Origin for all sizes: middle of a drive tray's front, 6 mm behind its face and level with the front edge of the cage wall; x right, y back, z up, in mm. The lever seats the drive in its socket, locks the tray, and is the handle for pulling it out. It also covers most of the front, and the drive's cooling air must pass through it.

- Frame: leaves x to 37.4, y −6 to 2.35, height 25.5. Behind that it is open to y 12 within z ±10.4, and at the pivot end, as far as x −44, to y 5.8 over the full height; the side of this recess stops the lever's back at 85°. Two lugs at z ±2.9 to ±5.8 carry a 2 mm pin at x −46.5, y −0.7, free to turn in them. The lever opens 85°.
- Cage wall: inner face x −53.5, with windows at y 1.6 to 7.6, z ±5.4 to ±10.4. Their front edges are there to push against.
- Catch: a button within z ±10 begins at x 35; its back face is at y −4.3 and it gives way sideways.
- Torsion spring on the pin, between the lugs: 0.5 mm wire, its short leg at y −2.3, 3 mm right of the pin.

Seating takes 40 N, parting 20 N; a hand gives 25 N at most. 12,000 a year.

A direct push would need 40 N, so the lever has to multiply the hand's force. Two heels reach 1.7 mm past the wall's inner face into the windows, about 8 mm from the pin. The hand pushes some 75 mm from it: 40 x 8 / 83 = 3.9 N.

The heels share the remaining 36 N. Each is 3.8 x 2.6 mm and overhangs 3.2 mm: 18 x 3.2 / 4.3 = 13 MPa, which PC-ABS V0 bears easily. Moulding gives heels, hinge and grille in one piece, drawn front to back with 0.6° of draft and a side core for the pin.

The body is 89 x 25.5 x 8 mm, with eighteen slots of 3.1 x 21 mm for air. Around the pin it is hollowed within z ±6 for the lugs and spring, with a small seat for the spring's leg. The pin's holes are 1.98 mm, so it is held here and turns in the lugs. At the free end a tongue 12 mm wide overlaps the button's edge by 0.9 mm, 0.05 mm behind it; its slanted back edge pushes the button aside on closing.

The part in CadQuery (millimetres):

```python
"""Tray lever."""

import cadquery as cq

DRAFT = 0.6
CAGE_IN = 53.5
FACE_Y = -6
FACE_Z = 12.75
LEVER_X = (-52, 37)
LEVER_BACK = 2
LEVER_END = 34.8
PIVOT = (-46.5, -0.7)
CATCH_BACK = -4.3
HEEL_Z = (6, 9.8)
HEEL_OUT = 1.7
HEEL_T = 2.6
PIN_SEAT = 1.98
WIRE = 0.5
COIL_R = 1.6

(a, b), (px, py) = LEVER_X, PIVOT
thickness = LEVER_BACK - FACE_Y
pocket_depth = LEVER_BACK - (py - 2.95)

lever = (
    cq.Workplane("XZ", origin=(a, LEVER_BACK, 0))
    .rect(b - a, 2 * FACE_Z, centered=(False, True))
    .extrude(thickness, taper=DRAFT)
)

# relief at the pivot end of the face
lever = lever.cut(
    cq.Workplane("XY")
    .polyline([(a + 8, FACE_Y), (a, FACE_Y + 1.6), (a, FACE_Y)])
    .close()
    .extrude(15, both=True)
)
lever = lever.cut(
    cq.Workplane("XY")
    .polyline([(a + 6.5, FACE_Y), (a + 6.5, FACE_Y + 0.5), (a + 1.5, FACE_Y + 1.5), (a + 1.5, FACE_Y)])
    .close()
    .extrude(11, both=True)
)

# notch at the catch end
notch = (
    cq.Workplane("ZX", origin=(LEVER_END - 0.1, FACE_Y, 0))
    .rect(20.8, 40 - (LEVER_END - 0.1), centered=(True, False))
    .extrude(thickness, taper=DRAFT)
)
lever = lever.cut(notch)

# spring pocket
spring_pocket = (
    cq.Workplane("XZ", origin=(a - 1, LEVER_BACK, 0))
    .rect(px + 3.6 - (a - 1), 2 * HEEL_Z[0], centered=(False, True))
    .extrude(pocket_depth, taper=DRAFT)
)
lever = lever.cut(spring_pocket)

leg_seat = cq.Workplane("XY", origin=(px + 2.4, py - 3, 0)).box(
    1.3, 3 - COIL_R - WIRE / 2, 2 * HEEL_Z[0], centered=(False, False, True)
)
lever = lever.union(leg_seat)

# side pockets and heels
side_pockets = (
    cq.Workplane("XZ", origin=(px + 0.55, LEVER_BACK, 0))
    .pushPoints([(0, -9.05), (0, 9.05)])
    .rect(6.1, 2.9)
    .extrude(pocket_depth, taper=DRAFT)
)
lever = lever.cut(side_pockets)

heel_x = (-CAGE_IN - HEEL_OUT, px - 2.5)
heel_mid = sum(HEEL_Z) / 2
heels = (
    cq.Workplane("ZX", origin=(sum(heel_x) / 2, LEVER_BACK, 0))
    .pushPoints([(-heel_mid, 0), (heel_mid, 0)])
    .rect(HEEL_Z[1] - HEEL_Z[0], heel_x[1] - heel_x[0])
    .extrude(HEEL_T, taper=DRAFT)
)
lever = lever.union(heels)

# catch tongue with its sloped back
tongue = (
    cq.Workplane("YZ", origin=(LEVER_END - 0.2, CATCH_BACK + 1.55, 0))
    .rect(3, 12)
    .extrude(1.3)
)
lever = lever.union(tongue)
lever = lever.cut(
    cq.Workplane("XY")
    .polyline([
        (LEVER_END + 1.1, CATCH_BACK + 0.9),
        (LEVER_END + 1.1, CATCH_BACK + 3.05),
        (LEVER_END, CATCH_BACK + 3.05),
    ])
    .close()
    .extrude(6, both=True)
)

# slots
slot = cq.Sketch().rect(21, 3.1).vertices().fillet(0.6)
slots = (
    cq.Workplane("ZX", origin=(-4.8, FACE_Y, 0))
    .rarray(1, 4.15, 1, 18)
    .placeSketch(slot)
    .extrude(thickness, taper=DRAFT)
)
lever = lever.cut(slots)

# pivot pin seat
lever = lever.cut(
    cq.Workplane("XY", origin=(px, py, 0)).circle(PIN_SEAT / 2).extrude(15, both=True)
)

result = lever
```
